- Job: ties one column of a welding gantry to a concrete floor and gives its levelling screws a hard footing.
- Datum: the beam's centreline above, midway across the column; plus is toward the back.
- On top lies the column's base plate, 460 wide and 930 long, its middle at -25 mm. Eight M20 bolts come down through it at ±198 across and -330, -95, 140 and 375 along. Four M20 levelling screws press at ±115 across, -450 and 408 along.
- Below: concrete, taking countersunk M20 anchors.
- Worst load: 37 kN down together with 25 kN m tipping toward the front.
- Indoors, with grinding dust.
- 40 a year.

The load's eccentricity is 25 / 37 = 0.68 m, so the column would tip without anchors. I make the plate 570 × 1,100 mm, which puts its front edge 575 mm ahead of the datum. Weight then resists 37 × 0.575 = 21.3 kN m. The remaining 3.7 kN m pulls on the rear anchors, 895 mm behind that edge, with about 4.2 kN for the pair.

S235 plate, 25 mm thick, gives the M20 column bolts more than one diameter of thread. It is laser-cut, then drilled and tapped. The six anchor holes lie under the base plate, at ±130 across and -370, -25 and 320 along. Their heads must not stand proud, so each hole is 22 mm with a 90 degree countersink to 45 mm. They keep clear of the spots where the levelling screws press. The upper outline gets a 0.5 mm chamfer, and the plate is painted.

The model, in build123d:

```python
"""Floor plate."""

from build123d import *

Z = Vector(0, 0, 1)


def spots(place, points, z=0):
    return [place * Pos(u, v, z) for u, v in points]


def grid(us, vs):
    return [(u, v) for u in us for v in vs]


def pair(half):
    return (-half, half)


CLEAR = {6: 6.6, 8: 9, 10: 11, 12: 13.5, 20: 22}
EDGE_BREAK = 0.5  # ground onto the cut edges that hands and cables meet, before painting
FLOOR_W, FLOOR_L, FLOOR_T = 570, 1100, 25
BASE_Y = -25
ANCHORS = grid(pair(198), (-330, -95, 140, 375))
FLOOR_ANCHORS, ANCHOR_HEAD = grid(pair(130), (-370, -25, 320)), 45  # countersunk M20 into the concrete, under the base plate
HERE = Location()


def holes(piece_at, places, d, reach=None):
    """Holes on the axes of those places, in the piece that stands at piece_at; right through, or reach each way."""
    with Locations(*(piece_at.inverse() * place for place in places)):
        Hole(d / 2, reach)


def holes_at(points, d):
    holes(HERE, spots(HERE, points), d)


def break_rim(part, *ups):
    """Breaks the outline of a plate, on its faces that look those ways."""
    chamfer([edge for up in ups for edge in part.faces().sort_by(Axis((0, 0, 0), up))[-1].outer_wire().edges()], EDGE_BREAK)


def plate(width, length, thickness, corner=0, centre=(0, 0)):
    with BuildPart() as part:
        with BuildSketch() as sketch:
            with Locations(centre):
                Rectangle(width, length)
            if corner:
                chamfer(sketch.vertices(), corner)
        extrude(amount=thickness)
    return part.part


with BuildPart() as part:
    add(plate(FLOOR_W, FLOOR_L, FLOOR_T, centre=(0, BASE_Y)))
    break_rim(part, Z)
    holes_at(ANCHORS, 20)
    with Locations(*spots(HERE, FLOOR_ANCHORS, FLOOR_T)):
        CounterSinkHole(CLEAR[20] / 2, ANCHOR_HEAD / 2, counter_sink_angle=90)

result = part.part
```
